Closing the back of a 48 V joint actuator, this part also steadies a slowly turning hollow sleeve and draws heat from six transistors. With zero at its outer face and forward positive, it fits a 66 mm housing bore and rests on four M2.5 standoffs at 2.7, on a 55 mm circle at 45°, 135°, 215° and 325°; a 15 × 21 × 4 mm bearing lies from 1.5 to 5.5 round the sleeve, which starts at 1.8 and has a 10.8 mm cable bore. The transistors' faces lie at 6.7 over 8.1 × 17.3 mm, centred at x 22.9, y −1.5, under a 1.5 mm thermal pad to be squeezed by 0.4 mm, while sockets between x −11.4 and 12, from y 22.9 outward, reach back to 2.7; the rear must stay flat, and 2,000 are made a year for indoor use.

Heat and a bearing seat both point to aluminium, and 6061-T6 conducts better than the stronger 7075. Pilot and bearing seat are turned in one chucking; the inner floor is then milled round the raised areas, and the cover is anodised black.

The disc is 65.9 mm across and 2.7 mm thick, so it drops into the bore and lands on the standoffs. Four countersinks, cut 0.3 mm oversize in radius, keep the screw heads below the rear face.

A 23 mm boss holds the bearing in a 21.02 mm seat. The step under it opens to 19.4 mm, so it touches the outer ring only. The 11 mm hole leaves the cable bore free.

A pad of 8.7 × 17.9 mm rises to 5.6 mm, which leaves 1.1 mm for the squeezed thermal pad. Over the sockets the floor is cut to 1.8 mm, giving them 0.9 mm of air.

The model, in CadQuery:

```python
"""Rear cover."""

import math
import cadquery as cq

EDGE = 0.2  # break on edges and at seams
LEAD = 0.3  # lead-in of pilots and seats
RING_BOND = 0.02
SUNK_M25 = (0.45, 5.6, 1.55, 1.5)  # ISO 10642
M25_CLEAR = 2.9
STANDOFF_L = 5
BEARING_6702 = (15, 21, 4)
TUBE_BEARING_Z = 1.5
SMALL_ABUTMENT_D = 19.4
REAR_BORE = 66
DRIVE_Z = 7.7
POST_PCD = 55
POST_ANGLES = [45, 135, 215, 325]
COVER_T = DRIVE_Z - STANDOFF_L
COVER_PLAY, COVER_HOLE, COVER_FLOOR, COVER_BOSS_D, COVER_SINK = 0.1, 11, 1, 23, 0.3  # the boss is slim, to clear capacitors on the circuit board ahead of the cover
COVER_RELIEF_W, COVER_RELIEF_Y, COVER_RELIEF_R, COVER_RELIEF_T = 27, 18, 3.5, 1.8
FET_W, FET_H, FET_X, FET_Y = 3.3, 1, (-25.3, -20.5), (5.5, -1.5, -8.5)
PAD_T, PAD_SQUEEZE, PAD_MARGIN, PAD_R = 1.5, 0.4, 0.3, 1
PAD_W, PAD_L = FET_X[1] - FET_X[0] + FET_W + 2 * PAD_MARGIN, FET_Y[0] - FET_Y[2] + FET_W + 2 * PAD_MARGIN
PAD_X, PAD_Y = -sum(FET_X) / 2, FET_Y[1]
HEAT_BOSS_Z = DRIVE_Z - FET_H - PAD_T + PAD_SQUEEZE


def polar(pcd, angles):
    return [(pcd / 2 * math.cos(math.radians(a)), pcd / 2 * math.sin(math.radians(a))) for a in angles]


def chamfered(corners):
    """The points (diameter, z) of a closed half section, whose corners may carry a chamfer as a third number."""
    points = []
    for before, (d, z, *size), after in zip(corners[-1:] + corners, corners, corners[1:] + corners[:1]):
        if not size:
            points.append((d, z))
            continue
        for other in (before, after):
            dr, dz = (other[0] - d) / 2, other[1] - z
            share = size[0] / math.hypot(dr, dz)
            points.append((d + 2 * dr * share, z + dz * share))
    return points


COVER_SECTION = [
    (COVER_HOLE, 0, EDGE), (REAR_BORE - COVER_PLAY, 0, EDGE), (REAR_BORE - COVER_PLAY, COVER_T, LEAD), (COVER_BOSS_D, COVER_T), (COVER_BOSS_D, HEAT_BOSS_Z),
    (BEARING_6702[1] + RING_BOND, HEAT_BOSS_Z, LEAD), (BEARING_6702[1] + RING_BOND, TUBE_BEARING_Z), (SMALL_ABUTMENT_D, TUBE_BEARING_Z), (SMALL_ABUTMENT_D, COVER_FLOOR), (COVER_HOLE, COVER_FLOOR, EDGE)]

# takes the transistors' heat
heat_boss = (
    cq.Workplane("XY", origin=(PAD_X, PAD_Y, COVER_T))
    .rect(PAD_W, PAD_L)
    .extrude(HEAT_BOSS_Z - COVER_T)
    .edges("|Z")
    .fillet(PAD_R)
)

# relief over the sockets
relief = (
    cq.Workplane("XY", origin=(0, COVER_RELIEF_Y + COVER_RELIEF_W / 2, COVER_RELIEF_T))
    .rect(COVER_RELIEF_W, COVER_RELIEF_W)
    .extrude(COVER_T)
    .edges("|Z")
    .fillet(COVER_RELIEF_R)
)

cover = (
    cq.Workplane("XZ")
    .polyline([(d / 2, z) for d, z in chamfered(COVER_SECTION)])
    .close()
    .revolve(360, (0, 0, 0), (0, 1, 0))
    .union(heat_boss)
    .cut(relief)
    .copyWorkplane(cq.Workplane("YX"))  # faces down, with x and y swapped
    .pushPoints([(y, x) for x, y in polar(POST_PCD, POST_ANGLES)])
    .cskHole(M25_CLEAR, SUNK_M25[1] + 2 * COVER_SINK, 90)
)

result = cover
```
